Joins a servo's output to the shaft of a rudder, in line, inside the tail cone of a small aircraft.

Heights are from the top of the servo's collar. The output is a 4 mm spline, 3 high. The shaft is 3 mm round, begins at 4.5 and has a flat, 0.4 deep, from there to 9.5. The cone's roof is at 11.5. The joint carries up to 0.25 N·m in both directions and must have no free play. The servo goes in with its half already fastened; the shaft comes down from above later, and can then be secured only with a key through a hole in the cone's starboard side at height 7. Rain gets in. We need 60 a year.

Two different diameters and a torque that reverses call for a clamped joint, so each end gets an M2 set screw: one on the spline at height 1.9, one on the shaft's flat at 7, in front of the key's hole. Both lie on the same side.

The outside is 8 mm. Over the 4.05 spline socket that leaves about 2 mm of wall, or five turns of M2 thread. A 6 mm body would leave only 1 mm.

It is 9.5 long, standing from 0.3 to 9.8, which keeps it off the servo's collar and under the roof. The 3.05 bore runs right through, and the socket is 3.2 deep.

Both bores are turned in one chucking, so shaft and servo run true to each other. Aluminium 6061 cuts easily, holds a small thread better than plastic would, and stands the damp for the single flight. The screw holes are tapped in a jig.

The part in build123d (millimetres):

```python
"""Rudder coupler.

Its servo end lies on z = 0, which is 0.3 above the top of the servo's collar; y points to starboard.
COUPLER_Z and COUPLER_SCREW_Z are heights from the aircraft's axis, 6 below the top of the collar.
"""

from build123d import *

EDGE = 0.3
PLAY = 0.05
SPLINE_D = 4
PIN_D = 3
COUPLER_D = 8
COUPLER_Z = 6.3
COUPLER_L = 9.5
COUPLER_SOCKET = 3.2
COUPLER_SCREW_Z = (7.9, 13)
UP, DOWN, CUT = (Align.CENTER, Align.CENTER, Align.MIN), (Align.CENTER, Align.CENTER, Align.MAX), Mode.SUBTRACT


def spot(point, way=(0, 0, 1), x=None):
    """A place whose z points along way."""
    return Location(Plane(point, x_dir=x, z_dir=way))


def sunk(places, depth):
    return [place * Pos(0, 0, -depth) for place in places]


def boss(places, d, depth, mode=Mode.ADD):
    with Locations(*places):
        Cylinder(d / 2, depth, align=DOWN, mode=mode)


def bore(places, d, depth, above=0.0):
    boss(sunk(places, -above), d, depth + above, CUT)


def slug(d, length, edge):
    with BuildPart() as piece:
        Cylinder(d / 2, length, align=UP)
        chamfer(piece.edges().filter_by(GeomType.CIRCLE), edge)
    return piece.part


with BuildPart() as coupler:
    add(slug(COUPLER_D, COUPLER_L, EDGE))
    Hole((PIN_D + PLAY) / 2)
    Cylinder((SPLINE_D + PLAY) / 2, COUPLER_SOCKET, align=UP, mode=CUT)
    bore([spot((0, COUPLER_D / 2, z - COUPLER_Z), (0, 1, 0)) for z in COUPLER_SCREW_Z], 2, COUPLER_D / 2)

result = coupler.part
```
